Inside the flooded nose of an underwater vehicle, a release magnet and its timer need a support that stands forward from the flat face of the pressure hull. Dimensions are in mm from that face and the hull axis.

- Hull face: four M5 threads, 38 either side of the axis, 31 and 48 below it.
- Magnet: 50 diameter, hanging 46 ahead, its top 16 below the axis, one central M5. Its lead rises 13 further forward.
- Around the magnet: a guide with four M3-size screws on radius 36.5, at 45° to the axis.
- Timer: 30 long, 58 wide, standing 95 ahead; two M4 threads in its base, 46 apart across.
- Pull on the magnet: up to 300 N downward.
- The surrounding shell has an inside radius of 89 at 120 ahead.
- Sea water; 12 needed yearly.

One bent sheet gives both faces: a shelf for the devices and a flange for the hull. It is laser cut from 3 mm 5052-H32, which bends well and resists sea water, then hard anodised.

The shelf is 90 mm wide and reaches 116 mm forward, enough to carry the whole timer base. Its flange turns down 45 mm to take both rows of hull screws. The inside bend radius is 4 mm.

The 300 N pull acts 46 mm from the hull, a moment of 13.8 N m. At the upper screw row, 79 mm of metal remains beside the holes, so the stress is 13,800 / 118 = 117 MPa. The sheet yields near 190 MPa.

All device holes are plain clearance holes, with a 6 mm one for the magnet's lead. The two free corners are rounded to 10 mm.

The model, in build123d:

```python
"""Sensor shelf. The origin is where the hull's axis meets its flat face: X to starboard, Y up, Z aft.

S_CAP, S_WEIGHT and S_TIMER are distances aft of the nose tip; the hull's face is at S_CAP.
"""

from dataclasses import dataclass
from math import cos, radians, sin
from build123d import *

NOSE_L = 375
SKIRT_L = 24
S_CAP = NOSE_L - SKIRT_L
SHELF_Y, SHELF_L, SHELF_W, SHELF_T, SHELF_FLANGE = -13, 116, 90, 3, 45
SHELF_SCREWS_X, SHELF_SCREWS_Y = (-38, 38), (-31, -48)
S_WEIGHT = 305
GUIDE_SCREW_R = 36.5
S_TIMER, MAGNET_LEAD_AT, MAGNET_LEAD_HOLE_D = 256, 13, 6
PITCHES = {2.5: 0.45, 3: 0.5, 4: 0.7, 5: 0.8, 6: 1, 8: 1.25, 10: 1.5, 12: 1.75, 33: 1.5}
CLEARANCE = {2.5: 2.9, 3: 3.4, 4: 4.5, 5: 5.5, 6: 6.6, 8: 9}
X, Y, Z = Vector(1, 0, 0), Vector(0, 1, 0), Vector(0, 0, 1)


def facing(point, out, across=None):
    """A place at point whose z is out."""
    return Plane(point, x_dir=across or (X if abs(Vector(out).normalized().Z) > 0.99 else Z), z_dir=out).location


def polar(r, angle, z=0):
    return Vector(r * cos(radians(angle)), r * sin(radians(angle)), z)


def spaced(count, first=0):
    return [first + k * 360 / count for k in range(count)]


def circle_of(r, angles, z, out=Z):
    return [facing(polar(r, a, z), out) for a in angles]


@dataclass
class Holes:
    """Like holes, each running down its place's z. depth is that of the full diameter."""
    places: list
    d: float
    depth: float
    tap: float = 0
    thread: float = 0
    sink: float = 0
    reamed: bool = False

    def cut(self):
        r = self.d / 2
        mouth = [(self.sink / 2, 0), (r, r - self.sink / 2)] if self.sink else [(r, 0)]
        if self.tap:
            mouth = [(self.tap / 2, 0), (self.tap / 2, -self.thread), (r, -self.thread)]
        corners = [(0, 0), *mouth, (r, -self.depth), (0, -self.depth - 0.6 * r)]
        drill = Solid.revolve(Face(Wire.make_polygon([(x, 0, z) for x, z in corners])), 360, Axis.Z)
        with Locations(*self.places):
            add(drill, mode=Mode.SUBTRACT)

    def threads(self):
        return [{"male": False, "d": self.tap, "pitch": PITCHES[self.tap], "from": p.position, "to": (p * Pos(0, 0, -self.thread)).position} for p in self.places]


def tapped(places, size, thread):
    return Holes(places, round(size - PITCHES[size], 2), thread + 2 * PITCHES[size], size, thread)


def clear(places, size, wall):
    return Holes(places, CLEARANCE[size], wall + 1)


def grid(x, y, along, across, z=0):
    return [Pos(x + dx / 2, y + dy / 2, z) for dx in sorted({-along, along}) for dy in sorted({-across, across})]


@dataclass
class Unit:
    """A bought, boxed unit: where it stands on its tray, its size, and the tapped holes in its base."""
    at: tuple
    size: tuple
    pitch: tuple
    screw: float

    @property
    def screws(self):
        return grid(*self.at, *self.pitch)

    @property
    def holes(self):
        return tapped([p * Rot(180, 0, 0) for p in grid(0, 0, *self.pitch)], self.screw, 7)


def drill(*patterns):
    for holes in patterns:
        holes.cut()


SHELF_SCREWS = [facing((x, y, 0), -Z) for x in SHELF_SCREWS_X for y in SHELF_SCREWS_Y]


def on_shelf(x, station):
    return facing((x, SHELF_Y, station - S_CAP), Y)


TIMER = Unit((0, 0), (30, 58, 24), (0, 46), 4)
MAGNET_SCREW, TIMER_PLACE = on_shelf(0, S_WEIGHT), on_shelf(0, S_TIMER)
GUIDE_SCREWS = circle_of(GUIDE_SCREW_R, spaced(4, 45), 0)
SHELF_HOLES = [clear([TIMER_PLACE * p for p in TIMER.screws], 4, SHELF_T), clear([MAGNET_SCREW], 5, SHELF_T),
               clear([MAGNET_SCREW * p for p in GUIDE_SCREWS], 3, SHELF_T), Holes([on_shelf(0, S_WEIGHT - MAGNET_LEAD_AT)], MAGNET_LEAD_HOLE_D, SHELF_T + 1)]
SHELF_BEND_R, SHELF_CORNER = 4, 10

with BuildPart() as part:
    with BuildSketch(Plane.YZ):
        with BuildLine():
            outer = FilletPolyline((SHELF_Y, -SHELF_L), (SHELF_Y, 0), (SHELF_Y - SHELF_FLANGE, 0), radius=SHELF_BEND_R + SHELF_T)
            inner = FilletPolyline((SHELF_Y - SHELF_T, -SHELF_L), (SHELF_Y - SHELF_T, -SHELF_T), (SHELF_Y - SHELF_FLANGE, -SHELF_T), radius=SHELF_BEND_R)
            Line(outer @ 0, inner @ 0)
            Line(outer @ 1, inner @ 1)
        make_face()
    extrude(amount=SHELF_W / 2, both=True)
    fillet(part.edges().filter_by(Axis.Y).group_by(Axis.Z)[0].filter_by(lambda e: abs(e.center().X) > 1), SHELF_CORNER)
    drill(*SHELF_HOLES, clear([p * Pos(0, 0, SHELF_T) for p in SHELF_SCREWS], 5, SHELF_T))

result = part.part
```
